- Makes the outer part of a robot finger curl along with its root, without a second motor.
- It joins two 2 mm headed studs, one fixed in the palm's side of the knuckle and one in the outer segment. It must turn freely on both.
- Stud centres: 46.3 mm apart, 11 mm across the finger and 45 mm along it when the finger is straight.
- It runs beside the finger. Neighbouring fingers are 5 mm apart; the stud heads need 0.9 mm of that, and the screw heads on the next finger's side 2 mm.
- Load: push or pull. At most 0.3 N m about the outer joint, where the link's line passes 6.6 mm from the pivot with the finger straight and 5.3 mm when it is fully curled.
- Visitors can see it; hands touch it during service.
- 100 a year.

The worst force comes at full curl: 0.3 / 0.0053 = 57 N, either way. A flat strip carries that, and laser cutting makes outline and holes in one step. Stainless sheet needs no coating, and tumbling takes off the sharp edges.

The strip is 5.5 mm wide with round ends, and 1.2 mm thick so that it fits between two fingers with its stud heads and the next finger's screw heads: 5 − 0.9 − 2 − 1.2 = 0.9 mm is left for play. Beside a hole, (5.5 − 2.2) × 1.2 = 4 mm² remains, which gives 14 MPa.

Pushing is the case that could bend so thin a strip. Its buckling load is about π² × 200,000 × 0.79 / 46.3² = 730 N, over twelve times the need.

The holes are 2.2 mm on 2 mm studs, which lets the link turn freely. The price is play: 0.2 mm at each stud, 0.4 mm along the link, which the short lever turns into 3 to 4 mm at the fingertip, some 50 mm from the outer joint.

CAD program (CadQuery, mm):

```python
"""Finger link."""

import math
import cadquery as cq

PROXIMAL = 45
CRANK = 5.5
STUD_D = 2
FINGER_LINK_T = 1.2

LINK_L = math.hypot(2 * CRANK, PROXIMAL)

result = (
    cq.Workplane("XY")
    .center(LINK_L / 2, 0)
    .slot2D(LINK_L + 5.5, 5.5)
    .extrude(FINGER_LINK_T)
    .cut(
        cq.Workplane("XY")
        .pushPoints([(0, 0), (LINK_L, 0)])
        .circle((STUD_D + 0.2) / 2)
        .extrude(FINGER_LINK_T)
    )
)
```
